In the tool holder of a desktop robot arm, pens and suction stems of 5 to 7 mm are gripped in a lower jaw, and this part steadies them 20 mm higher up. It rests on two posts, 5.5 mm across flats with M3 threads in their ends, 37 mm apart in line with the arm; midway between them the jaw has a slot 22 mm long and 8 mm wide, in which a set screw pushes the stem to one side. The wrist's body rises 6 mm behind the rear post's centre, and the whole load is 0.5 kg. Yearly need is 400.

Since the jaw's set screw already grips the stem, this plate need not squeeze anything. It is screwed down hard on its posts and only offers a second wall for the stem to lean on. That makes it a flat piece with no moving fit: 3 mm 6061, laser-cut and tumbled so that no burr marks a pen or a hand.

Its slot is 22 × 8 mm like the jaw's and lies right above it, so a thin stem pushed against one side below meets the same side here and stands upright.

The plate is 47 mm long and 16 mm wide. It ends 5 mm beyond each post, which covers the screw heads and leaves 1 mm to the wrist's body. The screw holes are 3.4 mm, enough play to line the two slots up before tightening.

The model, in FreeCAD:

```python
"""Clamp plate. x runs forward from the wrist's pivot, 31 mm behind the rear post's centre; the underside, which rests on the posts, is z = 0."""

import FreeCAD as App
import Part
from FreeCAD import Vector

PLATE = 3  # thickness
M3_CLEAR = 3.4
F626 = (6, 19, 6, 22, 1.5)
FORE_GAP = 20
BUSH_LENGTH = 3.5
BUSH_END = FORE_GAP / 2 + PLATE - BUSH_LENGTH
LINK_FACE = F626[4] + PLATE - BUSH_END
WRIST_WIDTH = 2 * (PLATE - LINK_FACE)  # 16, as wide as the jaw
JAW_TIP = 73
CLAMP_REAR = 26
CLAMP_POSTS = (31, 68)
SLOT_AT, TOOL_SLOT = sum(CLAMP_POSTS) / 2, (22, 8)

plate = Part.makeBox(JAW_TIP - CLAMP_REAR, WRIST_WIDTH, PLATE, Vector(CLAMP_REAR, -WRIST_WIDTH / 2, 0))

r = TOOL_SLOT[1] / 2
x0 = SLOT_AT - TOOL_SLOT[0] / 2
x1 = SLOT_AT + TOOL_SLOT[0] / 2
slot = Part.Wire([
    Part.LineSegment(Vector(x0 + r, -r, 0), Vector(x1 - r, -r, 0)).toShape(),
    Part.Arc(Vector(x1 - r, -r, 0), Vector(x1, 0, 0), Vector(x1 - r, r, 0)).toShape(),
    Part.LineSegment(Vector(x1 - r, r, 0), Vector(x0 + r, r, 0)).toShape(),
    Part.Arc(Vector(x0 + r, r, 0), Vector(x0, 0, 0), Vector(x0 + r, -r, 0)).toShape(),
])
plate = plate.cut(Part.Face(slot).extrude(Vector(0, 0, PLATE)))

for x in CLAMP_POSTS:
    plate = plate.cut(Part.makeCylinder(M3_CLEAR / 2, PLATE, Vector(x, 0, 0)))

result = plate
Part.show(result)
```
